Each of a robot's two camera pods is a tube, 76 mm wide and high with bowed sides, whose open back this part closes; the need is 200 a year. The tube's wall is 2.5 mm. On the side toward the head its inner face is flat, 31 mm from the pod's middle, with a 3.4 mm screw hole 7 mm in from the back edge. That is the only fixing point. Four ribs, for the screws of the pod's front, run along the tube's inside corners; they begin 23 mm to the side of the pod's middle and 28.5 mm above and below it, and their edges are rounded by 3.5 mm. Warm air leaves through a grille, 1 mm thick: a 26 mm disc with two screw ears 30 mm apart, which should lie below the surface. The pod tilts about an axis 62 mm ahead of its back edge, under a platform 142 mm above that axis. It sees only an occasional knock, indoors.

One screw at the side has to hold the whole cap, so the cap must locate itself. A rim 4 mm long enters the tube with 0.3 mm of clearance all round, and a tongue 12 mm wide reaches 12 mm in along the flat face. A threaded insert in the tongue takes an M3 screw through the tube's hole.

The back is bowed to 14 mm at its crown, well inside the room for tilting, and its edges are rounded by 1.5 mm. The wall there is 5 mm, because the grille's recess takes 3 mm of it and leaves 2 mm; the grille then lies 2 mm deep at the crown, and 1.1 mm at its upper and lower edges. Behind it are a 21 mm air hole and two small bosses for its screws. The heads of these screws, 1.8 mm high, lie 0.2 mm below the surface; a recess of 2.2 mm would cover the grille, but leave them standing 0.6 mm out.

A mould for this would need a side action for the tongue's hole, and 200 a year don't pay for it. It is sintered in PA12 and painted.

The model, in CadQuery:

```python
"""Pod cap. Closes the back of a pod at z = 0; z runs level into the pod, and the head lies at +x."""

import math
import cadquery as cq

SEAM = 0.3
POD_X, POD_W, POD_FLAT, POD_H, POD_L, POD_WALL = 94, 76, 60, 76, 124, 2.5
POD_CAP = 6
POD_BULGE = 8
GRILLE_D = 26
GRILLE_HOLES = 30
POD_CREASE = (35.5, 26)  # the facets along the corners keep their width, as the tube is extruded
POD_SCREWS = [(x, z) for x in (-26.5, 26.5) for z in (-32, 32)]
POD_SEAT_X = 57

POD_SEAT = POD_X - POD_SEAT_X
POD_INNER, POD_CAP_SCREW = POD_SEAT - 6, 7 - POD_L / 2


def pod_outline(depth):
    x, y = POD_CREASE
    return (
        cq.Workplane("XY")
        .moveTo(-POD_FLAT / 2, POD_H / 2)
        .lineTo(POD_FLAT / 2, POD_H / 2)
        .lineTo(x, y)
        .threePointArc((POD_W / 2, 0), (x, -y))
        .lineTo(POD_FLAT / 2, -POD_H / 2)
        .lineTo(-POD_FLAT / 2, -POD_H / 2)
        .lineTo(-x, -y)
        .threePointArc((-POD_W / 2, 0), (-x, y))
        .close()
        .extrude(-depth)
        .edges("|Z")
        .fillet(3)
    )


def inset(body, amount, height):
    """A prism that stands on the top of body, inside its outline."""
    return body.faces(">Z").wires().toPending().offset2D(-amount).extrude(height, combine=False)


def pod_room():
    corners = (
        cq.Workplane("XY")
        .pushPoints([(x + math.copysign(3, x), y + math.copysign(3, y)) for x, y in POD_SCREWS])
        .rect(13, 13)
        .extrude(-4)
        .edges("|Z")
        .fillet(3.5)
    )
    return (
        inset(pod_outline(4), POD_WALL, -4)
        .cut(cq.Workplane("XY").box(20, POD_H, 10).translate((POD_INNER + 10, 0, 0)))
        .cut(corners)
    )


crown, half = POD_CAP + POD_BULGE, POD_H / 2 + 1
radius = (half**2 + POD_BULGE**2) / (2 * POD_BULGE)
screws = [(k * GRILLE_HOLES / 2, 0) for k in (-1, 1)]

cap = (
    cq.Workplane("YZ")
    .moveTo(-half, -POD_CAP)
    .lineTo(-half, 0)
    .lineTo(half, 0)
    .lineTo(half, -POD_CAP)
    .threePointArc((0, -crown), (-half, -POD_CAP))
    .close()
    .extrude(POD_W, both=True)
    .intersect(pod_outline(crown + 1))
    .faces("<Z")
    .edges()
    .fillet(1.5)
)
cap = cap.union(inset(pod_room(), SEAM, 4))

hollow = (
    inset(pod_room(), 2.5, crown + 4)
    .translate((0, 0, -crown))
    .intersect(
        cq.Workplane("YZ", origin=(0, 0, radius - crown))
        .circle(radius - 5)
        .extrude(POD_W / 2, both=True)
    )
)
cap = cap.cut(hollow)

lug = (
    cq.Workplane("XY")
    .box(8 - SEAM, 12, POD_CAP + 16, centered=(False, True, False))
    .translate((POD_INNER - 8, 0, -POD_CAP - 4))
)
cap = cap.union(lug).cut(
    cq.Workplane("YZ", origin=(POD_INNER - SEAM, 0, POD_CAP_SCREW + POD_L / 2)).circle(2).extrude(-8)
)

grille = cq.Workplane("XY", origin=(0, 0, 3 - crown))
cap = cap.union(grille.pushPoints(screws).circle(5.5 / 2).extrude(6))

# sinks the grille and the heads of its screws
sink = (
    cq.Workplane("XY", origin=(0, 0, 3 - crown))
    .circle(GRILLE_D / 2 + 0.3)
    .extrude(-4)
    .union(
        cq.Workplane("XY", origin=(0, 0, 3 - crown))
        .slot2D(GRILLE_HOLES + 5.6, 5.6)
        .extrude(-4)
    )
)
cap = (
    cap.cut(sink)
    .cut(cq.Workplane("XY").circle((GRILLE_D - 5) / 2).extrude(-crown))
    .cut(cq.Workplane("XY").pushPoints(screws).circle(1.7 / 2).extrude(-crown))
)

result = cap
```
